- Grips a cylindrical underwater camera and lets it tilt in a yoke.
- Datum: the camera's axis, and the mount's front end as z 0.
- Camera housing: aluminium, 62 mm across. It must slide in from behind and be clamped without marks.
- The yoke's cheeks are 48 mm apart. An M8 tilt bolt crosses them 46 mm below the axis, at z 16. A 6 mm stop pin, pressed into the mount, lies parallel to it, also 46 mm below the axis, at z 34.
- Below, a flat tongue for a compass screws on with two M4 screws, 16 mm apart, at z 25. Its face is 56 mm below the axis.
- The clamp must be reached from above or below, not through the cheeks.
- Sea water; 40 a year. Yoke, tongue, bolt, pin and screws are stainless steel; the yoke and its tilt bolt are in metal contact with the zinc anodes on the robot's cage.

A slit collar grips a round housing evenly and needs no thread in it. Its bore is 62.04 mm, so the camera slides in by hand, and its length is 44 mm. The wall is 4 mm, thin enough to close.

The slit is 2 mm wide and lies at one side. Two ears, 9 mm thick, reach out 47 mm from the axis, beyond the cheeks. Their two M4 screws can therefore be driven past the yoke. The fillets at the roots of ears and foot are all 5 mm, so that one cutter mills them. At the ears they end 0.9 mm short of the screws' 7 mm heads; an 8.5 mm fillet would run 1.4 mm under the heads and hold that edge up by 0.1 mm.

Below the collar is a solid foot, 48 mm wide to fill the yoke. The tilt bolt has an 8.2 mm hole. The stop pin's hole and the tongue's threads lie at different places along the foot, so that none of them meet.

I mill it from a 6061 block: collar, ears and foot are one piece, and anodising suits it to the sea beside an aluminium camera. The stainless steel round the foot and in it would pit the aluminium wherever that film is broken, so the cage's zincs must guard it, and be renewed before they are used up. The film would also cut the mount off from them: on both sides of the foot, a ring 16 mm across round the tilt bolt's hole must be kept free of it, so that the bolt draws the cheeks on to bare metal. The slit is cut last, since the bore would spring if it were opened earlier.

The part in CadQuery (millimetres):

```python
"""Saddle. A slit collar round the camera, on a foot that tilts in the yoke.
z runs back along the camera's axis from the front end, and +y is down, so that AFT and FORE here mean down and up."""

import math
import cadquery as cq

M4 = (4, 0.7, 3.3)  # d, pitch, drill
CLEAR = {M4: 4.5}
CAMERA_D = 62
SADDLE_AT, SADDLE_L, SADDLE_EAR, SADDLE_W, SADDLE_DEPTH, SADDLE_GAP, SADDLE_WALL = 14, 44, (47, 9), 48, 56, 2, 4
SADDLE_BORE = CAMERA_D + 0.04
TILT_AT = 30
TILT_DROP = 46
TILT_PIN = 18
TILT_PIN_D = 6
TONGUE_SCREW_AT = 39


def tapped(at, thread, length):
    """A tapped hole, up from at; it is drilled two pitches deeper than its thread."""
    d, pitch, drill = thread
    depth = length + 2 * pitch
    point = drill / 2 / math.tan(math.radians(59))
    return (
        cq.Workplane("XY", origin=at)
        .polyline([(0, 0), (d / 2, 0), (d / 2, -length), (drill / 2, -length), (drill / 2, -depth), (0, -depth - point)])
        .close()
        .revolve(360, (0, 0), (0, 1))
    )


def seat(d, z0, z1):
    """A machined bore with a lead-in at its mouth at z1, here the rear one."""
    return (
        cq.Workplane("XZ")
        .polyline([(0, z0), (d / 2, z0), (d / 2, z1 - 1), (d / 2 + 1, z1), (0, z1)])
        .close()
        .revolve(360, (0, 0), (0, 1))
    )


EAR_FACE = SADDLE_GAP / 2 + SADDLE_EAR[1]
CLAMP_SCREWS = [(SADDLE_EAR[0] - 5.5, z) for z in (8, SADDLE_L - 8)]


def on_collar(edge):
    c = edge.Center()
    return abs(math.hypot(c.x, c.y) - CAMERA_D / 2 - SADDLE_WALL) < 0.01 and abs(c.y) > 1


ears = cq.Workplane("XY").box(SADDLE_EAR[0], 2 * EAR_FACE, SADDLE_L, centered=(False, True, False))
foot = cq.Workplane("XY").box(SADDLE_W, SADDLE_DEPTH, SADDLE_L, centered=(True, False, False))
body = (
    cq.Workplane("XY")
    .circle(CAMERA_D / 2 + SADDLE_WALL)
    .extrude(SADDLE_L)
    .union(ears)
    .union(foot)
    .edges("|Z")
    .filter(on_collar)
    .fillet(5)  # at the ears, these end short of the clamp screws' heads
)

body = body.cut(seat(SADDLE_BORE, 0, SADDLE_L))
body = body.cut(cq.Workplane("XY").box(SADDLE_EAR[0], SADDLE_GAP, SADDLE_L, centered=(False, True, False)))

# The tilt screw and its pin, across the foot
for z, d in ((TILT_AT - SADDLE_AT, 8.2), (TILT_AT + TILT_PIN - SADDLE_AT, TILT_PIN_D)):
    body = body.cut(cq.Workplane("YZ").center(TILT_DROP, z).circle(d / 2).extrude(SADDLE_W / 2, both=True))

for x in (-8, 8):
    body = body.cut(tapped((x, SADDLE_DEPTH, TONGUE_SCREW_AT - SADDLE_AT), M4, 9))

# The clamp screws: clear in the upper ear, tapped through the lower one
body = body.cut(cq.Workplane("XZ").pushPoints(CLAMP_SCREWS).circle(CLEAR[M4] / 2).extrude(EAR_FACE))
body = body.cut(cq.Workplane("XZ").pushPoints(CLAMP_SCREWS).circle(M4[0] / 2).extrude(-EAR_FACE))

result = body
```
